Please design the outer plate of the upper link for the front and rear legs of a small folding lift worn on a finger. These legs only guide: no drive acts on them, but they share sideways swipes of up to 3 N.

Measure x from the top fold; the knee fold is at x = 14.7, and y runs along the folds.
- A hinge film, in two pieces that meet at x = 7.35 with a 0.2 mm gap, and an inner plate, both 18 mm wide, are bonded to one face. Both have a 5 mm opening at x = 7.35 that stays open.
- The film is 11 mm wide where it must bend freely: below x = 1.2 and beyond x = 13.0.
- At the knee the link's thrust goes into two round grooves of 0.75 mm radius, at |y| = 5.8 to 9. Their axis is at x = 13.86, 0.425 mm from the middle of the film. The link turns in them through 64°.
- The inner plate takes the thrust at the top fold.
- Laminating pins, 1 mm: x = 11, y = ±7.

Yearly need: 60.

This plate has to do two things at the knee: leave the film free, and stand in a round groove that holds it at any angle. So the body stops at x = 13.0, and two ears 3.2 mm wide run on to x = 14.5 beside the film.

I make it 0.8 mm thick. Both edges of an ear's end then touch the 0.75 mm groove, 0.63 mm past its axis, and hold the ear centred for thrust up to 32° either side of the link. With a 0.4 mm plate that would be only 15°. The thickness also puts the groove's axis in the middle of the plate.

The top end is straight at x = 1.2, since the inner plate carries the thrust there. The 5 mm opening and the two 1 mm pin holes follow the other layers. A flat outline like this is milled and drilled from G10 sheet, with no special tool to pay for; a laser would char the epoxy on the very edges that bear in the groove. A 1 mm cutter leaves 0.5 mm radii at the roots of the ears, which stand out only 0.04 mm where the film's edge passes.

The part in CadQuery (millimetres):

```python
"""Holed upper plate."""

from math import asin, cos, degrees, radians, sin, sqrt
import cadquery as cq

PLATE_T, FILM_T, OUTER_T = 0.4, 0.05, 0.8  # the upper links have a thicker outer plate
STACK = 2 * PLATE_T + FILM_T
LEG_W, LINK, LEG_HOLE_D = 18, 14.7, 5
POSE = 55
STACKING_D, STACKING_AT, STACKING_PITCH = 1, 11, 14  # holes for the laminating pins
FRAME_GAP = 1.2
KNEE_GAP = 1.7
EAR_W = 3.2
SEAT_T = 1.4
GROOVE_R = 0.75
KNEE_LIFT = STACK / 2 + SEAT_T + FILM_T / 2  # the knee fold lies so far inside the lower link
LOWER_SLOPE = POSE - degrees(asin(KNEE_LIFT / LINK))
KNEE_TURN = LOWER_SLOPE + POSE
EAR_MID = (FILM_T + OUTER_T) / 2  # the groove's centre lies in the middle of the outer plate, and its bottom is level with the face that carries the film beyond the knee
GROOVE_ALONG = (GROOVE_R - FILM_T / 2 - EAR_MID * cos(radians(KNEE_TURN))) / sin(radians(KNEE_TURN))
UPPER_EAR = GROOVE_ALONG - sqrt(GROOVE_R**2 - (OUTER_T / 2) ** 2)  # from the knee fold: both edges of an ear touch the groove


def pair(x, pitch):
    return [(x, pitch / 2), (x, -pitch / 2)]


start, end, ear_end = FRAME_GAP, LINK - KNEE_GAP, LINK - UPPER_EAR
side, ear_side = LEG_W / 2, LEG_W / 2 - EAR_W
thickness = OUTER_T

result = (
    cq.Workplane("XY")
    .polyline([
        (start, -side),
        (ear_end, -side),
        (ear_end, -ear_side),
        (end, -ear_side),
        (end, ear_side),
        (ear_end, ear_side),
        (ear_end, side),
        (start, side),
    ])
    .close()
    .pushPoints(pair(STACKING_AT, STACKING_PITCH))
    .circle(STACKING_D / 2)
    .pushPoints([(LINK / 2, 0)])
    .circle(LEG_HOLE_D / 2)
    .extrude(thickness)
)
```
